A syringe pushes this rack across the floor of a toy crane to turn its column. Two racks lie one on the other. The datum is the plunger's thumb face, on the syringe's axis; forward is the push.

- Pinion: 6 mm thick, 16 teeth, module 2.5, 25°, profile shift -0.5, tip radius 20.75 mm. Its axis is 20 mm to the right, and from 93 to 40 mm ahead over the 53 mm stroke.
- Timing: the first tooth's centre is 100.2 mm ahead.
- Pusher: two upright plates with feet 15 mm wide, filling 4.5 mm behind to 3 mm ahead.
- Fixed guide leg, level with the pinion's axis: 3 mm long, from 5 to 8.5 mm left. A lip 6.6 mm above the floor covers it; its rear post starts 11.85 mm left.
- A fixed plate comes within 8 mm behind.
- Push: up to 30 N. The syringe sets the end stops.
- 20,000 a year.

Two layers must match a 6 mm pinion and pass under a 6.6 mm lip, so each is 3 mm MDF. The laser cuts the teeth, window and slot in one go.

The teeth have 7.85 mm pitch and straight 25° flanks. Eleven gaps run from 25.6 to 104.1 mm ahead, at least 11 mm past the pinion's axis at either end of the stroke. The teeth are 4.5 mm high and 5.7 mm thick at the root. Even if one layer takes all 30 N at a tooth's tip, the root sees 30 x 4.5/16 = 8.4 N/mm².

A slot 4 mm wide runs on the guide leg, so the teeth can't part. Its straight part is 59 mm long against the 56 mm that leg and stroke need, so it never acts as the stop. It leaves 3.5 mm of board to the tooth roots and 2.75 mm behind.

The tail widens to 23 mm round a 7.95 x 15.15 mm window for the pusher's feet, and ends 7.5 mm behind the thumb face, just clear of the fixed plate.

The part in CadQuery (millimetres):

```python
"""Toothed rack. x and y run from the datum; z = 0 is the middle of the board, 9 mm below the syringe's axis for the lower rack and 6 mm for the upper."""

import math
import cadquery as cq

SHEET = 3
FIT = 0.15  # play of a tab in its slot; a stack of boards gets it once for each
BEARING_PLAY = 0.5
SLOT = SHEET + FIT
EDGE_R = 2
BARREL_L = 62
BARREL_END = 1
BEAD_L = 1
PLUNGER_L = 72
PISTON_L = 7
THUMB_T = 1.5
STROKE = BARREL_L - BARREL_END - BEAD_L - PISTON_L
SHUT = PLUNGER_L - BARREL_L + BARREL_END  # from the flange to the thumb face, pushed home
SLEW_X = 53
SLEW_RAM_Y, SLEW_FLANGE_X = 20, -51
MODULE, TEETH, PRESSURE_ANGLE, SHIFT, BACKLASH = 2.5, 16, 25, -0.5, 0.6
ADDENDUM = 0.8 * MODULE
DEDENDUM = MODULE
PITCH_R, PITCH = MODULE * TEETH / 2, MODULE * math.pi
TOOTH_LINE = PITCH_R + SHIFT * MODULE  # from the slew axis to where the teeth's heights are counted from
RACK_TEETH, RACK_BACK, RACK_TAIL_L, RACK_TAIL_W = 11, 31.5, 7.5, 23
GUIDE_Y = 25
GUIDE_W = 3.5
YOKE_W = 19
FOOT_LEDGE = 2
HEADING = -79.5
SLEW_FILL = STROKE - 1
SLEW_THUMB_X = SLEW_FLANGE_X + SHUT + SLEW_FILL
CLAMP_WINDOW = 2 * SLOT + THUMB_T + FIT


back, line = RACK_BACK - SLEW_RAM_Y, TOOTH_LINE - SLEW_RAM_Y
slant, half = math.tan(math.radians(PRESSURE_ANGLE)), PITCH / 4 + BACKLASH / 2
nose = SLEW_X - SLEW_THUMB_X + PITCH_R * math.radians(90 - HEADING) + PITCH / 2  # its first tooth works in the pinion's marked gap

gap = (
    cq.Workplane("XY")
    .polyline([
        (-half - ADDENDUM * slant, -ADDENDUM),
        (half + ADDENDUM * slant, -ADDENDUM),
        (half - DEDENDUM * slant, DEDENDUM),
        (-half + DEDENDUM * slant, DEDENDUM),
    ])
    .close()
    .extrude(SHEET / 2, both=True)
)

# the first gap takes away the nose's rounded lower corner
rack = (
    cq.Workplane("XY")
    .polyline([
        (-RACK_TAIL_L, back - RACK_TAIL_W),
        (RACK_TAIL_L, back - RACK_TAIL_W),
        (RACK_TAIL_L, line - ADDENDUM),
        (nose, line - ADDENDUM),
        (nose, back),
        (-RACK_TAIL_L, back),
    ])
    .close()
    .extrude(SHEET / 2, both=True)
    .edges("|Z")
    .fillet(EDGE_R)
)

guide = (
    cq.Workplane("XY")
    .center(SLEW_X - SLEW_FLANGE_X - SHUT - STROKE / 2, GUIDE_Y + GUIDE_W / 2 - SLEW_RAM_Y)
    .slot2D(STROKE + 2 * SHEET + GUIDE_W + BEARING_PLAY, GUIDE_W + BEARING_PLAY)
    .extrude(SHEET / 2, both=True)
)
rack = rack.cut(guide)

for k in range(RACK_TEETH):
    rack = rack.cut(gap.translate((nose - k * PITCH, line, 0)))

window = (
    cq.Workplane("XY")
    .box(CLAMP_WINDOW, YOKE_W - 2 * FOOT_LEDGE + FIT, SHEET)
    .translate((-THUMB_T / 2, 0, 0))
)
rack = rack.cut(window)

result = rack
```
